A remote control for children takes two AA cells. At each cell end a spring contact hangs from the circuit board and carries pulses of 0.1 A.

Datum: the centre of the contact's solder hole at the board's underside.
- Hole 1.4 mm, board 1.6 mm thick. A key mat lies flat on the board's far side, so the tail must not stand out there.
- Cell axis: 9.25 mm below the board.
- Cell end: nominally 1.85 mm from the hole's axis, and 2.4 mm with the shortest cell, 49.2 mm long. Stops in the case let it come as near as 1.45 mm.
- The contact passes through a slot 7 mm wide in the case, just below the board.
- Behind the contact stands the end wall of the battery bay, 0.7 mm from the hole's axis at the bay's floor and 0.8 mm at the leaf's free end.
- It must press on every cell and survive cell changes and falls.
- 400,000 a year.

A bent leaf does the work of a coil spring and its terminal in one stamping. Spring-hard 301 stainless keeps its shape, and nickel plating lets it take solder.

The leaf is 6 mm wide and 0.2 mm thick. It leaves the board straight, leans 22° toward the cell and turns back by 52°, so a smooth crest meets the cell 9.2 mm down, on its axis. The free end slopes away and lets the cell slide in.

The crest stands 2.63 mm from the hole's axis, 0.78 mm into a nominal cell and still 0.23 mm into the shortest. The round hole lets the thin tail sit up to 0.26 mm off its axis, which could lose the shortest cell, so a jig must hold the crest within 0.1 mm of its place while the contact is soldered. Stiffness is 3 × 190,000 × 0.004 / 9.2³ = 2.9 N/mm, so it presses with 2.3 N. Bending in the full width is then about 530 MPa, and would be about 800 MPa when a fall drives the cell to its stops; hard 301 yields above that. But a free end of 3 mm would strike the wall behind it about 0.15 mm before the cell reaches the stops. Held at both ends, the leaf would then see about 1,000 MPa, and full-hard 301 may yield from 965 MPa. The free end is therefore 2.4 mm long: it clears the wall by over 0.1 mm, and its tip still starts 0.2 mm behind a cell at its stops, so no cell catches on it.

A tail 1.2 mm wide enters the hole. Alone it is too narrow for the 21 N mm at the root, so the leaf's shoulder must be soldered to the board as well. That joint is the weak spot to test.

CAD program (FreeCAD, mm):

```python
"""Cell contact. A leaf along Y, which runs down from the underside of the board; it bows toward Z, 0.78 into the nominal cell, so that it still presses on the shortest R6 cell of 49.2. The axis of the solder hole is at Z = 0.1, in the middle of the leaf's thickness."""

import math
import FreeCAD as App
import Part
from FreeCAD import Vector

CONTACT_T, CONTACT_W, CONTACT_TAIL, CONTACT_R = 0.2, 6, (1.2, 1.5), 1.3
CONTACT_RUNS = (2.4, 6.2, 2.4)  # the last is the free end, short enough to clear the bay's wall when a fall drives the cell to its stops
CONTACT_BENDS = (22, -52)


def direction(degrees):
    """The unit vector in the YZ plane at an angle from Y toward Z."""
    a = math.radians(degrees)
    return Vector(0, math.cos(a), math.sin(a))


sides, ends = [], []
for height in (0, CONTACT_T):
    start = Vector(-CONTACT_W / 2, 0, height)
    at = start + direction(0) * CONTACT_RUNS[0]
    edges = [Part.LineSegment(start, at).toShape()]
    heading = 0
    for angle, length in zip(CONTACT_BENDS, CONTACT_RUNS[1:]):
        r = CONTACT_R + (CONTACT_T - height if angle > 0 else height)
        side = 90 if angle > 0 else -90
        center = at + direction(heading + side) * r
        middle = center - direction(heading + angle / 2 + side) * r
        heading += angle
        end = center - direction(heading + side) * r
        edges.append(Part.Arc(at, middle, end).toShape())
        at = end + direction(heading) * length
        edges.append(Part.LineSegment(end, at).toShape())
    sides.append(edges)
    ends.append((start, at))
root, tip = [Part.LineSegment(a, b).toShape() for a, b in zip(*ends)]

profile = Part.Face(Part.Wire(sides[0] + [tip] + sides[1][::-1] + [root]))
leaf = profile.extrude(Vector(CONTACT_W, 0, 0))
tail = Part.makeBox(CONTACT_TAIL[0], CONTACT_TAIL[1], CONTACT_T, Vector(-CONTACT_TAIL[0] / 2, -CONTACT_TAIL[1], 0))
contact = leaf.fuse(tail).removeSplitter()

result = contact
Part.show(result)
```
